This part closes the right end of a jet-cutting machine's water tank, serves as a foot and carries two travel stops. Datum: outer face, mid-width, floor; x outward, y across, z up.

- The tank's side walls meet its inner face, their inner sides at y ±615. Their rims lie at z 705, reach y ±795 and end in a lip down to z 655. The floor's underside is at z 190.
- Two stops, each 60 mm wide, stand at z 705 on M8 bolts at x 34, y ±690 ±18. Each takes 2 kN outward, 72 mm higher. Gussets stand below them at y ±690, on both faces.
- M10 floor bolts: x 35, y ±715.
- An M22x1.5 stop switch faces +y at x -35, z 550.
- A socket lug joins the inner face at y -735, z 140.
- Load: 5 kN downward; water 390 mm deep.
- Three a year.

One sheet has to be tank wall, foot and stop bracket. I cut it from 5 mm S235 by laser and fold all four sides, so no separate legs are welded on. It is painted with the tank.

The top and bottom edges fold outward by 60 mm: the top one seats the stops, the bottom one takes the floor bolts. The upright edges fold inward by 60 mm and stiffen the legs; the one at y 795 holds the stop switch. They end at z 654, 1 mm below the side walls' lips, and start at z 16, clear of the bottom bend.

The stop switch is an emergency stop, and the brief's z 550 is too low for it: a hand-operated one belongs 0.6 to 1.7 m above the floor, so it would miss by 50 mm. I cut its hole at z 610, where the flange still runs on 33 mm above the hole's edge. That is 60 mm off the brief, so I ask the lead engineer to confirm the switch's new place. The left end plate's stop switch sits as low, and I ask that plate's designer to raise it by the same 60 mm.

A stop's knock bends the top by 2,000 x 72 = 144,000 N mm. On a bare flange 60 mm wide that is 144,000 / (60 x 5² / 6) = 576 N/mm², far above yield. The flange therefore works only with the gussets beneath it, and both its faces stay flat there. The outer top corners are rounded to 20 mm.

The part in build123d (millimetres):

```python
"""Right end plate."""

from math import hypot
from build123d import *

UP = (0, 0, 1)
LEFT = (-1, 0, 0)
RIGHT = (1, 0, 0)
FAR = (0, 1, 0)
BOTH = (-1, 1)
CLEAR = {3: 3.4, 4: 4.5, 5: 5.5, 6: 6.6, 8: 9, 10: 11}
BEND_R = {2: 2, 3: 3, 4: 4, 5: 5, 6: 8, 8: 10, 10: 12}  # inside radius by thickness
EDGE_BREAK = 0.3
GLAND_M = 16
ESTOP_M = 22
RUNNER_H = 65
BEARER_H = 85
SKID_H = RUNNER_H + BEARER_H
BASIN_L, BASIN_W, BASIN_H = 3780, 1590, 705
PLATE_T = 5
FLANGE_W = 60
RELIEF = 6
LIP_H = 50
ANCHOR_D, ANCHOR_IN, ANCHOR_Y = 11, 35, 715
TOP_CORNER_R = 20
DRAIN_BORE = 55
DRAIN_AT, OVERFLOW_AT = (-400, 378), (-500, 755)  # not cut in this plate; their heights count from 150 below the floor
FLOAT_Z = 625
FRAME_ESTOP_IN, FRAME_ESTOP_Z = 35, 610  # on the far legs; a hand-operated emergency stop belongs 600 to 1700 above the floor
RAIL_Y = 690
X_STOP_HOLE = 38
X_STOP_HOLES = 36
X_STOP_X = 1962


def at(x=0, y=0, z=0, way=UP):
    """A place whose z axis points that way: a screw's head, or a hole's mouth, looks along it."""
    return Location(Plane((x, y, z), x_dir=FAR if way in (LEFT, RIGHT) else RIGHT, z_dir=way))


def outline(points, plane=Plane.XY):
    """A face through points (u, v), or (u, v, r) where the corner is rounded."""
    face = Face(Wire.make_polygon([p[:2] for p in points]))
    for u, v, r in (p for p in points if len(p) == 3):
        face = face.fillet_2d(r, [min(face.vertices(), key=lambda c: hypot(c.X - u, c.Y - v))])
    return plane * (face if face.normal_at().Z > 0 else -face)


def folded(path, t, plane):
    """The section of a sheet t thick that lies on the right of path and is bent square at its corners."""
    runs = [Vector(b[0] - a[0], b[1] - a[1]).normalized() for a, b in zip(path, path[1:])]
    one, other = [], []
    for p, a, b in zip(path, [None, *runs], [*runs, None]):
        shift = sum((Vector(w.Y, -w.X) * t for w in (a, b) if w is not None), Vector())
        radii = ((), ()) if a is None or b is None else ((BEND_R[t],), (BEND_R[t] + t,))[:: 1 if a.cross(b).Z > 0 else -1]
        one.append((*p, *radii[0]))
        other.append((p[0] + shift.X, p[1] + shift.Y, *radii[1]))
    return outline(one + other[::-1], plane)


def block(x, y, z, mode=Mode.ADD):
    with Locations((min(x), min(y), min(z))):
        Box(abs(x[1] - x[0]), abs(y[1] - y[0]), abs(z[1] - z[0]), align=Align.MIN, mode=mode)


def cut(places, profile):
    with Locations(*[p if isinstance(p, Location) else at(*p) for p in places]):
        add(Solid.revolve(outline([(0, 0), *profile], Plane.XZ), 360, Axis.Z), mode=Mode.SUBTRACT)


def drill(places, d, depth):
    cut(places, [(d / 2, 0), (d / 2, -depth), (0, -depth)])


def break_edges(sheet, size, where=lambda middle: True):
    """Chamfers a sheet's outline on both sides; size 0 leaves it square, as it comes off the laser."""
    if not size:
        return
    skin, beside = list(sheet.faces().sort_by(SortBy.AREA)[-2:]), {}
    for face in sheet.faces():
        for edge in face.edges():
            beside.setdefault(edge, []).append(face)
    for face in skin:
        skin += [f for e in face.outer_wire().edges() for f in beside[e] if f not in skin and f.normal_at(e.center()).dot(face.normal_at(e.center())) > 0.999]
    chamfer([e for face in skin for e in face.outer_wire().edges() if any(f not in skin for f in beside[e]) and where(e.center())], size)


def side_flanges(z0, z1):
    """The legs' upright edges, folded back from a plate whose face lies at x = 0."""
    half = BASIN_W / 2
    extrude(folded([(-FLANGE_W, half), (0, half), (0, -half), (-FLANGE_W, -half)], PLATE_T, Plane.XY.offset(z0)), z1 - z0)


def frame_estop(side):
    return at(-FRAME_ESTOP_IN, side * BASIN_W / 2, FRAME_ESTOP_Z, (0, side, 0))


edge = EDGE_BREAK
left = False
edge = edge

half, bend, out = BASIN_W / 2, PLATE_T + BEND_R[PLATE_T], FLANGE_W
low, high = bend + RELIEF, BASIN_H - LIP_H - 1
with BuildPart() as p:
    extrude(folded([(out, 0), (-PLATE_T, 0), (-PLATE_T, BASIN_H), (out, BASIN_H)], PLATE_T, Plane.XZ), half, both=True)
    fillet(p.edges().filter_by(Axis.Z).group_by(Axis.X)[-1].group_by(Axis.Z)[-1], TOP_CORNER_R)
    for s in BOTH:
        block((-PLATE_T, 0), (s * (half - bend - 3), s * half), (low - RELIEF + 1, high + RELIEF), Mode.SUBTRACT)
    side_flanges(low, high)
    break_edges(p, edge)
    drill([(ANCHOR_IN, s * ANCHOR_Y, PLATE_T) for s in BOTH], ANCHOR_D, PLATE_T)
    if edge:
        chamfer([rim for rim in p.edges() if rim.is_closed], edge)
    drill([(X_STOP_X - X_STOP_HOLE - BASIN_L / 2, s * RAIL_Y + k * X_STOP_HOLES / 2, BASIN_H) for s in BOTH for k in BOTH], CLEAR[8], PLATE_T)
    drill([frame_estop(-1 if left else 1)], ESTOP_M, PLATE_T)
    if left:
        drill([at(0, 0, FLOAT_Z, RIGHT)], GLAND_M, PLATE_T)
        drill([at(0, -y, z - SKID_H, RIGHT) for y, z in (DRAIN_AT, OVERFLOW_AT)], DRAIN_BORE, PLATE_T)

result = p.part
```
